Needed: a support that holds the lower end of a thin, formed plastic cover on the back frame of an exoskeleton, with no screw showing on the cover.

Datum: x = 0 on the centre line, y up the back, z outward.

- Cover: its underside is an arc of 552.5 mm radius across x, with its crest at z = 66 where y = 73. It falls about 1 mm in 32 mm going up.
- Frame: two bosses, 12 mm across, with tops at z = 2, at x = ±60, y = 73. M4 screws come through them from the wearer's side and stand 5 mm proud.
- Room: from y = 65 to 81, between bolt heads and a battery holder. Cables cross the middle below z = 30.
- Load: handling of the cover, which is taken off for service.
- Quantity: 60 a year.

Since nothing may show outside, the support is bonded under the cover and screwed from the wearer's side. It is a cross bar on two legs.

The bar is 144 mm long and 13 mm wide, which fits the 16 mm of room. Its top follows the cover's double curve, so the adhesive layer is even over the whole length. Its flat underside at z = 57 leaves the cables free. The bar is about 9 mm deep in the middle and 4 mm at the ends.

Two round legs, 11 mm across, stand on the frame's bosses. Each has a 5.6 mm hole, 8 mm deep, for an M4 metal insert melted in. The cover can then be taken off repeatedly without wearing a plastic thread. Common M4 inserts of this kind take 5.6 mm. A 5 mm hole would be 0.6 mm too tight: the insert would push out more plastic than its knurls take up, and could bulge or split the leg. At 5.6 mm the legs keep a wall of 2.7 mm. If the maker of the insert that is bought gives another size, the holes take that one before the part is printed.

The curved top and the long legs suit powder printing in PA12, which needs no tool for 60 pieces a year.

CAD program (build123d, mm):

```python
"""Lower shield rib."""

import math
from build123d import *

SHIELD_T, SHIELD_RIBS, RIB_LEG_X, RIB_PAD_Z = 2.5, (73, 366), 60, 2
SHIELD_CROWN, SHIELD_CROSS_R = [(-20, 70.5), (190, 63.5), (400, 48)], 555
X = Vector(1, 0, 0)
Z = Vector(0, 0, 1)
ADD, CUT, KEEP = Mode.ADD, Mode.SUBTRACT, Mode.INTERSECT


def on(z, spots=((0, 0),)):
    return [(x, y, z) for x, y in spots]


def both_sides(half):
    return [*half, *((-p[0], *p[1:]) for p in reversed(half) if p[0])]


def outline(*corners):
    """A flat face through corners (x, y) or (x, y, radius)."""
    edges, ends = [], []
    for before, here, after in zip(corners[-1:] + corners[:-1], corners, corners[1:] + corners[:1]):
        p, r = Vector(*here[:2]), here[2] if len(here) > 2 else 0
        a, b = (Vector(*before[:2]) - p).normalized(), (Vector(*after[:2]) - p).normalized()
        half = math.radians(a.get_angle(b)) / 2
        ends.append((p + a * (r / math.tan(half)), p + b * (r / math.tan(half))))
        if r:
            edges.append(Edge.make_three_point_arc(ends[-1][0], p + (a + b).normalized() * (r / math.sin(half) - r), ends[-1][1]))
    edges += [Edge.make_line(a[1], b[0]) for a, b in zip(ends, ends[1:] + ends[:1]) if (a[1] - b[0]).length > 1e-6]
    face = Face(Wire.combine(edges)[0])
    return face if face.normal_at().Z > 0 else -face


def prism(sketch, z0, z1, mode=ADD, plane=Plane.XY):
    extrude([plane.offset(z0) * face for face in sketch.faces()], z1 - z0, dir=plane.z_dir, mode=mode)


def block(x0, x1, y0, y1, z0, z1, r=0, mode=ADD, plane=Plane.XY):
    prism(outline((x0, y0, r), (x1, y0, r), (x1, y1, r), (x0, y1, r)), z0, z1, mode, plane)


def rod(d, z0, z1, spots=((0, 0),), mode=ADD, plane=Plane.XY):
    add([plane * Solid.make_cylinder(d / 2, z1 - z0, Plane((x, y, z0))) for x, y in spots], mode=mode)


def hole(d, depth, spots, way=-Z):
    add([Solid.make_cylinder(d / 2, depth, Plane(p, z_dir=way)) for p in spots], mode=CUT)


def shield_crown(drop):
    """All that lies under the shield's doubly curved face, lowered by drop."""
    spine = Edge.make_three_point_arc(*((0, y, z) for y, z in SHIELD_CROWN))
    centre, reach, r = spine.arc_center, 130, SHIELD_CROSS_R - drop
    up = (spine @ 0 - centre).normalized()
    sag = r - math.sqrt(r * r - reach * reach)
    a, b, c = (spine @ 0 + X * x - up * (drop + fall) for x, fall in ((-reach, sag), (0, 0), (reach, sag)))
    section = Face(Wire([Edge.make_three_point_arc(a, b, c), *Wire.make_polygon([c, c - up * 80, a - up * 80, a], close=False).edges()]))
    return Solid.revolve(section, up.get_angle(spine @ 1 - centre), Axis(centre, -X))


y = SHIELD_RIBS[0]
underside = 57

legs = both_sides([(RIB_LEG_X, y)])
with BuildPart() as part:  # bonded under the shield
    block(-72, 72, y - 6.5, y + 6.5, underside, 80, 2)
    rod(11, RIB_PAD_Z, 80, legs)
    add(shield_crown(SHIELD_T), mode=KEEP)
    hole(5.6, 8, on(RIB_PAD_Z, legs), Z)  # for M4 inserts, melted in

result = part.part
```
